In a rotary parts feeder, a striker at -30° throws 16 g brass parts, 26 mm long and 10 mm across at their thinnest, up to 33 mm above a turning disc. This piece stops them from leaving over the rim on that side. Heights count from the disc's top and radii from its axis. The fixed rim ends at +17 mm, and a sheet-metal skin round it has an outside radius of 265.96 mm. M4 threads point outward through that skin at +8 mm, at -63°, -33°, -3° and 27°. A flat clear cover spans -58° to 20°, with its underside at +47 mm, its top at +51 mm and its edge at a radius of 263.7 mm. The feeder runs indoors and dry; 40 pieces are needed a year.

The open band to close lies between the rim at +17 mm and the cover at +47 mm. The guard runs from -3 to +49 mm, so it laps the rim below and rises 2 mm past the cover's underside. It spans -66° to 31°, which carries it 8° and 11° beyond the cover's ends.

A part arriving at 0.8 m/s brings only 0.016·0.8²/2 = 5 mJ, so 1.21 mm sheet is ample. I choose stainless 304 because brass parts would soon chip a painted edge. The blank is laser-cut with its holes and then rolled, which needs no tool made for it.

Its inside radius equals the skin's outside radius, 265.96 mm, so it lies flat against it. Four 4.5 mm holes use the threads that are already there, with slightly longer screws. That leaves 2.3 mm between the guard and the cover's edge, far less than a part.

CAD program (OpenSCAD, mm):

```openscad
// Bounce guard. Z runs up the disc's axis from the underside of the feeder's base, 289.05 mm below the disc's top.

$fn = 96;
ROLLED_FN = 720;
eps = 0.3;

THIN = 1.21;
PLATE_19 = 19.05;
CLEAR_4 = 4.5;

FEEDER_R = 264.7;
PICK_HEIGHT = 270;
DISC_T = 2;
DISC_TOP = PLATE_19 + PICK_HEIGHT;
SLIDE_TOP = DISC_TOP - DISC_T - 0.05;
RIM_TOP = SLIDE_TOP + PLATE_19;
SHROUD_R = FEEDER_R + 0.05;
SHROUD_TOP_SCREWS = [for (a = [-63:30:267]) [a, RIM_TOP - 9]];
GUARD_ANGLES = [-66, 31];
GUARD_TOP = RIM_TOP + 32;

function within(angles, spots) =
    [for (s = spots) if ((s[0] - angles[0]) % 360 < angles[1] - angles[0]) s];

// Places on a cylinder about Z, looking outward, at [angle, height].
module round_about(radius, spots) {
    for (s = spots)
        rotate([0, 0, s[0]])
            translate([radius, 0, s[1]])
                rotate([0, 90, 0])
                    children();
}

// Holes that the laser or printer leaves, or that a bought part comes with.
module pierced(d, depth) {
    translate([0, 0, -depth])
        cylinder(d = d, h = depth + eps);
}

module rolled(radius, t, angles, low, high) {
    rotate([0, 0, angles[0]])
        rotate_extrude(angle = angles[1] - angles[0], $fn = ROLLED_FN)
            translate([radius, low])
                square([t, high - low]);
}

module guard() {
    difference() {
        rolled(SHROUD_R + THIN, THIN, GUARD_ANGLES, RIM_TOP - 20, GUARD_TOP);
        round_about(SHROUD_R + 2 * THIN, within(GUARD_ANGLES, SHROUD_TOP_SCREWS))
            pierced(CLEAR_4, 2);
    }
}

guard();
```
